The shoulder shaft of a small robot takes a child's plug-in arm and lets it slip when forced. Positions are distances from the body's midplane.

- Arm axle: a cross 4.78 mm over its tips with 1.8 mm ribs. It enters 7.8 mm deep from the outer end at 17.65 and must grip by hand force.
- Bearings: a 2.75 mm bore from 3.8 to 5.4, and a 6.75 mm bore from 13.6 to 17.65.
- Drive gear: loose on the shaft, bore 6.75 mm. Its outer side has a recess 8.9 mm wide from 12.6 to 13.5, with twelve radial grooves in the floor.
- Spring: 7 mm inside, pushing the gear outward with 20 N from its seat at 11.45. Its other end bears on a push-on ring for a 4 mm shaft, rim at 7.1, 0.9 mm deep.

The gear should slip above 0.085 N·m, the motor's peak, and below 0.18, where teeth yield. We need 60,000 a year.

Gear, spring and ring all have to slide on from the inner end, so the shaft steps down that way: 6.6 mm under the gear and half the spring, 5.6 inside the rest of the spring, 4.0 for the ring and 2.6 for the journal. The ring's seat is 1.6 mm long and runs 0.7 mm past its teeth, so there is solid plastic behind the bite.

An 8.7 mm flange fills the gear's recess and carries twelve ribs, 0.35 mm high with 30-degree flanks. At their outer ends the ribs alone hold 20 N × 4.35 mm × tan(36° to 41°), about 0.07 N·m. Drag under the spring and in the gear teeth should lift that to between 0.09 and 0.15, which has to be tested.

The cross socket is 7.8 mm deep with 0.6 degrees of draft. Two pads at its bottom, 2.2 mm long, pinch the axle's tips. A 1.8 mm core beyond it thins the middle.

Acetal slides in plain bores and moulds to these steps in one piece, parted at the flange.

CAD program (FreeCAD, mm):

```python
"""Output shaft. About Z, with z the distance from the body's midplane; its cross socket takes the arm's axle."""

import math
import FreeCAD as App
import Part
from FreeCAD import Vector

BEAM_T = 7.8
BEAM_DRAFT = 0.6
HOLE = 4.85
CROSS = 4.78
CROSS_SLOT = 1.85
GRIP = 0.06
GRIP_W = 0.8
SOCKET_GRIP_L = 2.2
LEAD_IN = 0.3
DRAFT = 1
FLOOR = 1.2
OUTPUT_TO_X = 13.5
FLANGE_DIA = 8.7
FLANGE_X = 12.6
RATCHET_RIBS, RATCHET_TOP, RATCHET_H, RATCHET_FLANK = 12, 0.4, 0.35, 30
RETAINER_BORE = 4
RETAINER_X = 7.1
HUB_DIA, SHANK_DIA, OUTPUT_CORE = 6.6, 5.6, 1.8
JOURNAL_DIA = 2.6
JOURNAL_FROM_X = 3.5
JOURNAL_X = 5.5
CASE_BAY_X = 17.65
SOCKET_X = CASE_BAY_X - BEAM_T  # the floor of the cross socket


def cross(across, rib, z):
    r, h = across / 2, rib / 2
    tip = math.sqrt(r**2 - h**2)
    edges = []
    for i in range(4):
        turn = App.Rotation(Vector(0, 0, 1), 90 * i)
        a, b, c, d, e = [turn.multVec(Vector(x, y, z)) for x, y in [(tip, -h), (r, 0), (tip, h), (h, h), (h, tip)]]
        edges += [Part.Arc(a, b, c).toShape(), Part.makeLine(c, d), Part.makeLine(d, e)]
    return Part.Wire(edges)


def turned(profile):
    """A half section (r, z), revolved about Z."""
    points = [Vector(r, 0, z) for r, z in profile]
    return Part.Face(Part.makePolygon(points + points[:1])).revolve(Vector(0, 0, 0), Vector(0, 0, 1), 360)


def widening(depth):
    """How much wider the cross socket is at that distance from its floor."""
    return 2 * depth * math.tan(math.radians(BEAM_DRAFT))


def grip_pads():
    """Two pads at opposite tips of a cross hole."""
    length = HOLE + LEAD_IN
    pads = Part.makeBox(GRIP_W, length, SOCKET_GRIP_L, Vector(-GRIP_W / 2, -length / 2, SOCKET_X))
    return pads.cut(Part.makeCylinder((CROSS - GRIP) / 2, SOCKET_GRIP_L + 2, Vector(0, 0, SOCKET_X - 1)))


def ratchet(outer):
    """The ribs of the clutch, from the hub out to that radius."""
    top, foot = RATCHET_TOP / 2, RATCHET_TOP / 2 + RATCHET_H / math.tan(math.radians(RATCHET_FLANK))
    section = [(-foot, FLANGE_X), (-top, FLANGE_X - RATCHET_H), (top, FLANGE_X - RATCHET_H), (foot, FLANGE_X)]
    points = [Vector(SHANK_DIA / 2, y, z) for y, z in section]
    rib = Part.Face(Part.makePolygon(points + points[:1])).extrude(Vector(outer, 0, 0))
    rib = rib.common(Part.makeCylinder(outer, 2 * FLANGE_X))
    ribs = [rib.rotated(Vector(0, 0, 0), Vector(0, 0, 1), i * 360 / RATCHET_RIBS) for i in range(RATCHET_RIBS)]
    return ribs[0].multiFuse(ribs[1:]).removeSplitter()


journal, seat, shank, hub = JOURNAL_DIA / 2, RETAINER_BORE / 2, SHANK_DIA / 2, HUB_DIA / 2
shoulder = SOCKET_X - FLOOR
part = turned([(0, JOURNAL_FROM_X), (journal - LEAD_IN, JOURNAL_FROM_X), (journal, JOURNAL_FROM_X + LEAD_IN), (journal, JOURNAL_X), (seat, JOURNAL_X), (seat, RETAINER_X),
               (shank, RETAINER_X), (shank, shoulder), (hub, shoulder + hub - shank), (hub, FLANGE_X), (FLANGE_DIA / 2, FLANGE_X), (FLANGE_DIA / 2, OUTPUT_TO_X),
               (hub, OUTPUT_TO_X), (hub, CASE_BAY_X - LEAD_IN), (hub - LEAD_IN, CASE_BAY_X), (0, CASE_BAY_X)])
part = part.fuse(ratchet(FLANGE_DIA / 2)).removeSplitter()

socket = Part.makeLoft([cross(HOLE, CROSS_SLOT, SOCKET_X),
                        cross(HOLE + widening(BEAM_T), CROSS_SLOT + widening(BEAM_T), CASE_BAY_X)], True, True)
part = part.cut(socket)

lead = (HOLE + LEAD_IN) / 2
part = part.cut(Part.makeCone(lead - 2 * LEAD_IN, lead, 2 * LEAD_IN, Vector(0, 0, CASE_BAY_X - 2 * LEAD_IN)))
part = part.fuse(grip_pads()).removeSplitter()

core_depth = SOCKET_X - RETAINER_X
core_end = OUTPUT_CORE / 2 - core_depth * math.tan(math.radians(DRAFT))
part = part.cut(Part.makeCone(core_end, OUTPUT_CORE / 2, core_depth, Vector(0, 0, RETAINER_X)))

result = part.removeSplitter()
Part.show(result)
```
